When a needle leaves a vial, a sprung lever holds the vial down. This is the lever. Datum: the point of its pivot's axis straight behind the needle, x along the pivot, y negative toward the needle, z up, lever level; mm.
- Bracket cheeks, 2 thick, have inner faces at x -33 and 31 and 3.1 pivot holes.
- The bracket's floor lies 6 below the pivot. The lever swings from 10° up to 5° down, where an adjustable stop must meet that floor.
- A compression spring, 8 across, presses down at (24.5, -10) with up to 45 N and needs centring.
- A foot hangs beneath on M3 screws at (0, -61.5) and (0, -53.5); its top lies at z -3.
- The needle passes at (0, -70.5); leave 3 round it.
- A shoulder screw M3 enters from the side at x -9.9, y -46.5, z 0.
- 800 a year, dry.

The spring turns the lever with 45 × 10 = 450 N mm. A bar 10 wide and 6 thick has a section modulus of 60 mm³, so its root sees about 7.5 MPa. Aluminium is ample and keeps the moving mass low.

All interfaces lie in one flat T, so the outline is cut from 6 mm plate by laser, and the holes are made in a jig. The crossbar stops 0.4 short of each cheek. Pins pressed into its ends form the pivot, which saves a long cross hole.

A lug beside the bar takes the spring. Its M4 thread goes right through, so one set screw serves twice: its lower end is the adjustable stop, its upper end centres the spring. A pad at the other side reaches x -9.9 and gives the shoulder screw 6 mm of thread. The foot's screws are countersunk into the top. The bar ends at y -66, 4.5 before the needle's axis.

The model, in build123d:

```python
"""Stripper arm. A T about its pivot, with a lug for the spring and a pad for the shoulder screw."""

import math
from build123d import *

BRACKET_T = 2
MODULE_W = 60
SCREW_AT = (-29, -64)
NEEDLE_Y = -150
BLOCK_W = 22
PIVOT = (-79.5, 6)
STRIPPER_REACH, STRIPPER_BAR, STRIPPER_SCREWS = PIVOT[0] - NEEDLE_Y, (10, 6, 66), [(0, -61.5), (0, -53.5)]  # from the pivot
SPRING_AT = (24.5, -10)
STRIP_BACK = 24
STRIP = (7, 0.8)
STRIP_SLOT = (STRIP[0] + 0.3, 1.2)
STRIP_X = STRIP_SLOT[1] - BLOCK_W / 2 - 0.1
PITCH, CLEAR = {2: 0.4, 3: 0.5, 4: 0.7, 5: 0.8, 8: 1.25}, {3: 3.4, 4: 4.5, 5: 5.5, 8: 9}
COUNTERSINK = 6.8
FIT = 0.02
CUT = Mode.SUBTRACT
STANDING = (Align.CENTER, Align.CENTER, Align.MIN)
RIGHT = (1, 0, 0)
BACK = (0, 1, 0)


def tan(degrees):
    return math.tan(math.radians(degrees))


def about(middle, size):
    return middle - size / 2, middle + size / 2


def point(axis, level, spot):
    """The point at a level along an axis; spot holds the other two coordinates, in the order x, y, z."""
    return {"x": (level, *spot), "y": (spot[0], level, spot[1]), "z": (*spot, level)}[axis]


def seat(at, way):
    """A place whose z points along way."""
    return Plane(at, x_dir=BACK if abs(way[0]) == 1 else RIGHT, z_dir=way).location


def outline(corners, radius=0):
    """A polygon; a corner's third number is its own radius."""
    with BuildSketch() as sketch:
        with BuildLine():
            Polyline([c[:2] for c in corners], close=True)
        make_face()
        for corner in corners:
            if r := corner[2] if len(corner) > 2 else radius:
                fillet(sketch.vertices().sort_by_distance((*corner[:2], 0))[0], r)
    return sketch.sketch


def prism(axis, span, sketch, mode=Mode.ADD, taper=0):
    """Extrudes a sketch along x, y or z, from one level to another."""
    plane = {"x": Plane.YZ, "y": Plane.XZ, "z": Plane.XY}[axis]
    way = Vector(point(axis, math.copysign(1, span[1] - span[0]), (0, 0)))
    faces = (Pos(point(axis, span[0], (0, 0))) * plane.location * sketch).faces()
    extrude([f if f.normal_at().dot(way) > 0 else -f for f in faces], abs(span[1] - span[0]), taper=taper, mode=mode)


def rounds(axis, span, d, spots=((0, 0),), mode=Mode.ADD, taper=0):
    length, way = abs(span[1] - span[0]), point(axis, math.copysign(1, span[1] - span[0]), (0, 0))
    with Locations(*(seat(point(axis, span[0], spot), way) for spot in spots)):
        if taper:
            Cone(d / 2, d / 2 - length * tan(taper), length, align=STANDING, mode=mode)
        else:
            Cylinder(d / 2, length, align=STANDING, mode=mode)


def holes(axis, span, d, spots=((0, 0),), sink=0):
    """Holes from the first level to the second; sink is the diameter of a countersink or lead-in at the mouth."""
    rounds(axis, span, d, spots, CUT)
    if sink:
        rounds(axis, (span[0], span[0] + math.copysign((sink - d) / 2, span[1] - span[0])), sink, spots, CUT, 45)


def tapped(axis, span, d, spots=((0, 0),)):
    """Blind threads, with the tap drill running three pitches deeper."""
    holes(axis, span, d, spots)
    holes(axis, (span[0], span[1] + math.copysign(3 * PITCH[d], span[1] - span[0])), d - PITCH[d], spots)


BRACKET_SIDES = (-MODULE_W - BRACKET_T, BRACKET_T)
STRIPPER_ENDS, PIVOT_PIN_DEPTH = (BRACKET_SIDES[0] - SCREW_AT[0] + 0.4, BRACKET_SIDES[1] - SCREW_AT[0] - 0.4), 7.5

(w, t, length), (left, right), (x, y), pad_y, half = STRIPPER_BAR, STRIPPER_ENDS, SPRING_AT, STRIP_BACK - STRIPPER_REACH, 3.5
with BuildPart() as arm:
    prism("z", about(0, t), outline([(left, half), (left, -half), (-w / 2, -half, 3.5), (-w / 2, pad_y + 4.5, 3.5), (STRIP_X, pad_y + 4.5), (STRIP_X, pad_y - 4.5), (-w / 2, pad_y - 4.5, 3.5), (-w / 2, -length),
                                     (w / 2, -length), (w / 2, -half, 3.5), (x - 4.5, -half, 3.5), (x - 4.5, y - 4.5), (right, y - 4.5), (right, half)]))
    holes("z", (t / 2, -t / 2), CLEAR[3], STRIPPER_SCREWS, COUNTERSINK)
    holes("z", (t / 2, -t / 2), 4, [SPRING_AT])
    tapped("x", (STRIP_X, STRIP_X + 6), 3, [(pad_y, 0)])
    for end in STRIPPER_ENDS:
        holes("x", (end, end - math.copysign(PIVOT_PIN_DEPTH + 1.2, end)), 3 - FIT)

result = arm.part
```
